A robot's forearm turns on a hollow reducer, which this part fixes to the front of the elbow's cast gear housing. All positions are from the housing's front face. The housing has a 170 bore and twelve M6 threads on a 208 circle. The reducer's case is 156 across; its rear face, with twelve M6 threads on 136, lies 4 inside the housing. The turning output flange starts 22 in front. A 90 mm shaft passes through to a gear whose face is 22 inside. For setting the zero, a 4 mm pin comes from the front at a radius of 102, midway between two of the housing's threads. The joint sees 1.7 kN m of bending and 960 N m of torque, and closes a greased room. Production is 20 robots a year.

Two bolt circles that face opposite ways need a stepped ring, so I turn it from thick-walled 6061-T6 tube. All seats are round about one axis, and aluminium keeps weight off the elbow.

A 12 thick flange of 224 bolts to the housing, with a 169.9 spigot in its bore. The reducer sits in a 156.04 bore against an inner flange 10 thick. That flange's 96 hole clears the shaft by 3. The collar ends 21 in front, 1 short of the turning output. Inside, the reducer's screw heads stop 2 short of the gear. The ring has no seal groove, so its faces against the housing and the reducer are set in sealant, which keeps the grease in.

Bending loads the worst reducer screw with 4 × 1,700 / (12 × 0.136) = 4.2 kN, and the worst housing screw with 2.7 kN, both well within an M6 of grade 12.9. The collar is only 196 across, so the 4 mm zero hole at radius 102 passes beside it.

The model, in CadQuery:

```python
"""Nose ring. Z runs into the housing, whose front face lies at z = -200."""

import cadquery as cq

CLEAR = {6: 6.6}
PLAY = 0.1
J4_ZERO = [(-102, 0)]
ELBOW_FRONT = -200
J4_RING_X = (-247, -222)
J4_SEAT = -196
J4_CASE_D = 156
# Bolt circles: radius, start angle, sweep, count
J4_CASE_BOLTS = (136 / 2, 0, 360, 12)
NOSE_BOLTS = (208 / 2, 15, 360, 12)
NOSE_D, NOSE_PILOT_D, NOSE_T = 224, 170, 12
BORE_D = 96

front = J4_RING_X[1] + 1
flange = ELBOW_FRONT - NOSE_T
back = J4_SEAT + 10
pilot_r = (NOSE_PILOT_D - PLAY) / 2
seat_r = (J4_CASE_D + 0.04) / 2


def outer_corner(edge):
    """The body's outer corners: both ends, the flange rim and the bore."""
    z = edge.Center().z
    return (
        abs(z - front) < 0.01
        or abs(z - back) < 0.01
        or abs(edge.radius() - NOSE_D / 2) < 0.01
        or abs(edge.radius() - BORE_D / 2) < 0.01
    )


nose = (
    cq.Workplane("XZ")
    .polyline([
        (196 / 2, front),
        (196 / 2, flange),
        (NOSE_D / 2, flange),
        (NOSE_D / 2, ELBOW_FRONT),
        (pilot_r, ELBOW_FRONT),
        (pilot_r, back),
        (BORE_D / 2, back),
        (BORE_D / 2, J4_SEAT),
        (seat_r, J4_SEAT),
        (seat_r, front),
    ])
    .close()
    .revolve(360, (0, 0, 0), (0, 1, 0))
    .edges("%CIRCLE")
    .filter(outer_corner)
    .chamfer(1)
)

# Clearance holes for screws
nose_holes = (
    cq.Workplane("XY", origin=(0, 0, flange))
    .polarArray(*NOSE_BOLTS)
    .circle(CLEAR[6] / 2)
    .extrude(NOSE_T)
)
case_holes = (
    cq.Workplane("XY", origin=(0, 0, J4_SEAT))
    .polarArray(*J4_CASE_BOLTS)
    .circle(CLEAR[6] / 2)
    .extrude(back - J4_SEAT)
)
zero_hole = (
    cq.Workplane("XY", origin=(0, 0, flange))
    .pushPoints(J4_ZERO)
    .circle(4 / 2)
    .extrude(NOSE_T)
)

result = nose.cut(nose_holes).cut(case_holes).cut(zero_hole)
```
